Two sealed batteries of 6 kg, each 77 mm fore and aft, 181 mm across and 167 mm high, stand end to end across the rear box of a mower that works on 45° slopes, and this piece keeps their feet from sliding fore and aft. It lies on the box's flat floor; measured from the middle of the pair, two M6 threads in the floor lie 12 mm aft and 204 mm to either side, and they also take the feet of a strap that holds the batteries down. Wiring passes 45 mm ahead of the middle, the door is 65 mm behind it, and 500 are needed a year.

On a 45° slope the pair pushes with 12 × 9.81 × 0.707 = 83 N. A low lip along each side holds that, so the tray is a plain channel of DC01 sheet, 2 mm thick, laser cut, folded twice and powder coated.

It is 78 wide inside, which gives the batteries 0.5 at each side: enough to set them in, too little to let them knock. Outside it measures 82, clear of wiring and door. The lips are 20 high. Even with the whole push at the top edge, over the batteries' 362 mm, one bends to only 83 × 20 / (362 × 2² / 6) = 7 MPa.

The channel is 432 long and open at both ends. It runs 12 mm past the floor's threads, where two holes of 6.6 let the strap's screws clamp it as well, so it needs no screws of its own. The strap, not the tray, holds the batteries sideways and down.

The part in CadQuery (millimetres):

```python
"""Battery tray."""

import cadquery as cq

SIDES = (-1, 1)
SHEET = 2
CLEAR = {3: 3.4, 4: 4.5, 5: 5.5, 6: 6.6, 8: 9, 10: 11, 12: 13}  # ISO 273 clearance holes
BATTERY, BATTERY_X = (77, 181, 167), 440
TRAY_PLAY = 0.5
TRAY_LIP = 20
STRAP_SCREW_Y = 204
STRAP_END = 216
STRAP_X = 452

STRAP_SCREWS = [(STRAP_X, side * STRAP_SCREW_Y) for side in SIDES]

half = BATTERY[0] / 2 + TRAY_PLAY + SHEET
inside = (
    cq.Workplane("XY", origin=(0, 0, SHEET))
    .box(2 * (half - SHEET), 2 * STRAP_END, TRAY_LIP, centered=(True, True, False))
    .edges("|Y and <Z")
    .fillet(SHEET)
)
holes = (
    cq.Workplane("XY")
    .pushPoints([(x - BATTERY_X, y) for x, y in STRAP_SCREWS])
    .circle(CLEAR[6] / 2)
    .extrude(TRAY_LIP)
)
tray = (
    cq.Workplane("XY")
    .box(2 * half, 2 * STRAP_END, TRAY_LIP, centered=(True, True, False))
    .edges("|Y and <Z")
    .fillet(2 * SHEET)
    .cut(inside)
    .cut(holes)
)

result = tray
```
